This is the body of a hand-cranked food mill: it holds at least 1.4 litres of hot, acidic food over a sieve disc and hangs inside a pot mouth of 105 mm radius, with 6 mm handle wire welded outside it. Heights are from the disc's seat. The disc is 116 mm across with a flat rim 5 mm wide, is perforated out to 52 mm radius, and has three equally spaced lugs, 8 mm wide, that reach 3 mm down and out to 55.4 mm radius; they pass 3 Nm. A foot hoop of 4 mm wire, 58.5 mm in centre radius, is welded underneath. A sprung crossbar pushes up with 23 to 43 N, its top face at 63.8 mm. Its two end tabs, 8.5 mm wide and 1.2 mm thick, stand 6 mm higher with their outer faces 94.1 mm from the axis, and must be held against turning, yet free when pressed down. Yearly need: 100,000, dishwasher-proof.

Hot acid and dishwashers point to stainless 304, and 100,000 a year pays for draw tools, so this is one drawn shell of 0.7 mm sheet. The band's bore is 190 mm. Its outside radius of 95.7 mm plus a 6 mm wire gives 101.7, inside the pot's 105. A cone leads down to a collar of 60.3 mm inside radius, and the shell holds about 1.6 litres to the rim.

The floor is pierced to 52 mm radius, which leaves a ledge under the disc's rim. Three notches, 9 mm wide and reaching 56 mm radius, take the lugs with about 0.5 mm of play.

For the crossbar, two arches are pressed 3.8 mm inward above 1 mm slits. Each is 13 mm wide and 12.5 mm high and open below, so a tab rises behind it while the bar's top stops on its lower edge. Its sides stop the bar turning. This saves brackets and welds, but the slits start 62.8 mm above the seat, where the bowl holds only about 1.2 litres. At the required 1.4 litres the food already stands above them, and juice and seeds of about 2 mm can escape there, so the bowl as drawn misses that need. The band must stay unpierced, with two straps of the same sheet welded inside it in place of the arches. Each has its lower edge at 63.8 mm, is 8 mm high and 13 mm wide inside, stands 3.1 mm clear of the wall for the tab, and is open above and below so that it rinses. The bowl then holds its 1.6 litres up to the rim. A flange out to 100 mm radius stiffens the rim.

The model, in CadQuery:

```python
"""Bowl. Heights are from the underside of the foot hoop; the disc's seat is 4.7 mm above it, at SEAT_Z."""

import math

import cadquery as cq

FOOT_WIRE, FOOT_R = 4, 58.5
BOWL_T = 0.7
RIM_R, RIM_Z = 100, 84
BAND_R, BAND_Z = 95 + BOWL_T, 57
COLLAR_R, COLLAR_Z = 61, 14
LEDGE_R, NOTCH_R, NOTCH_W = 52, 56, 9  # open floor, with a notch for each lug of the disc
POCKET_W, POCKET_H, POCKET_DRAFT, SLIT_H = 13, 12.5, 27, 1
POCKET_DEPTH = 3.8
LATCH_Z = 68.5  # lower edge of the pockets, top of the crossbar
LUGS = 3
SEAT_Z = FOOT_WIRE + BOWL_T


def bowl_section(inner=LEDGE_R, outer=RIM_R):
    """Ledge, collar, cone, band and rim."""
    flange = RIM_Z - BOWL_T
    slope = math.atan2(BAND_R - COLLAR_R, BAND_Z - COLLAR_Z)  # of the cone, from the vertical
    rise = BOWL_T * math.tan(slope / 2)

    # corners of the outer and the inner skin, each with its bend radius
    foot_bend = COLLAR_R - FOOT_R
    outside = [((COLLAR_R, FOOT_WIRE), foot_bend), ((COLLAR_R, COLLAR_Z), 6),
               ((BAND_R, BAND_Z), 12), ((BAND_R, flange), 1.4)]
    inside = [((BAND_R - BOWL_T, RIM_Z), 1.4 + BOWL_T), ((BAND_R - BOWL_T, BAND_Z + rise), 12 - BOWL_T),
              ((COLLAR_R - BOWL_T, COLLAR_Z + rise), 6 + BOWL_T), ((COLLAR_R - BOWL_T, SEAT_Z), foot_bend - BOWL_T)]

    points = [(inner, FOOT_WIRE), *[p for p, _ in outside], (outer, flange),
              (outer, RIM_Z), *[p for p, _ in inside], (inner, SEAT_Z), (inner, FOOT_WIRE)]
    section = cq.Sketch().polygon(points)
    for (x, z), radius in outside + inside:
        section = section.reset().vertices(cq.selectors.NearestToPointSelector((x, z, 0))).fillet(radius)
    return section.reset()


def pocket_form(skin):
    """The arch that is pressed into the band at +y, grown by skin."""
    form = (
        cq.Workplane("XZ", origin=(0, BAND_R, LATCH_Z))
        .slot2D(2 * (POCKET_H + skin), POCKET_W + 2 * skin, 90)
        .extrude(POCKET_DEPTH + skin, taper=POCKET_DRAFT)
        .faces("<Y").edges().fillet(2 * BOWL_T + skin)
    )
    # upper half only; a grown form ends within the wall of the band
    limit = BAND_R - skin / 2 if skin else RIM_R
    upper = cq.Workplane("XY", origin=(0, 0, LATCH_Z)).circle(limit).extrude(RIM_Z - LATCH_Z)
    return form.intersect(upper)


pockets = True

bowl = cq.Workplane("XZ").placeSketch(bowl_section()).revolve(360, (0, 0, 0), (0, 1, 0))

notches = (
    cq.Workplane("XY")
    .polarArray(NOTCH_R - NOTCH_W / 2, 0, 360, LUGS)
    .rect(NOTCH_W, NOTCH_W)
    .extrude(SEAT_Z)
)
slit = cq.Workplane("XY", origin=(0, 0, LATCH_Z - SLIT_H / 2)).box(POCKET_W + 2 * BOWL_T, 2 * RIM_R, SLIT_H)
bowl = bowl.cut(notches).cut(slit)

if pockets:
    skin = pocket_form(BOWL_T)
    hollow = pocket_form(0)
    for angle in (0, 180):
        bowl = bowl.union(skin.rotate((0, 0, 0), (0, 0, 1), angle))
    for angle in (0, 180):
        bowl = bowl.cut(hollow.rotate((0, 0, 0), (0, 0, 1), angle))
    # mouths of the pockets, on the outside of the band
    bowl = (
        bowl.edges()
        .filter(lambda e: abs(e.Center().y) > BAND_R - BOWL_T and LATCH_Z + SLIT_H < e.Center().z < RIM_Z)
        .fillet(BOWL_T)
    )

result = bowl
```
